- Job: spreads the light of an LED bar along a transport robot's flank, so that people see its state.
- Datum: the top edge of an 8 mm aluminium plate, whose side face lies 3 mm inside the robot's outline. The strip is fixed to that face for good.
- LED bar: under the plate, 600 mm long; its near edge lies 4 mm inside the plate's side face, and it reaches 16 mm below the datum.
- Ends: front and rear light strips leave a gap of 632 mm.
- Above: a cover begins 0.3 mm over the datum.
- Below: a safety laser scans 34 mm under the datum, and its view must stay free.
- Straight on both flanks; dry indoor use; may be brushed by passers-by.
- 200 a year.

The strip has to glow evenly with the LEDs only 4 mm behind the plate's edge, so it is opal acrylic, which scatters the light. It is laser-cut from sheet, and the cut leaves a clean edge.

A 3 mm sheet fills the step between plate and outline, and so lies flush. The strip is 28 mm high. Its top 8 mm is the bonding face on the plate; the other 20 mm hangs down in front of the LED bar and hides it with 12 mm to spare. The lower edge stays 6 mm above the laser's plane.

At 631.4 mm it leaves 0.3 mm at each end. It needs no holes, and being a plain rectangle it fits either flank.

The part in CadQuery (millimetres):

```python
"""Side strip. z is the height above the floor: the plate's top edge, the datum, is at z = 300.
x runs forward from the drive wheels' axle, and y = 0 is the middle of the sheet."""

import cadquery as cq

SKIN = 3
FIT = 0.3
STRIP_Z = 272
STRIP_TOP = 300
STRIP_SEAM_X = -340
HOOD_X = 292

length = HOOD_X - STRIP_SEAM_X - 2 * FIT

result = (
    cq.Workplane("XY", origin=(STRIP_SEAM_X + FIT, 0, STRIP_Z))
    .box(length, SKIN, STRIP_TOP - STRIP_Z, centered=(False, True, False))
)
```
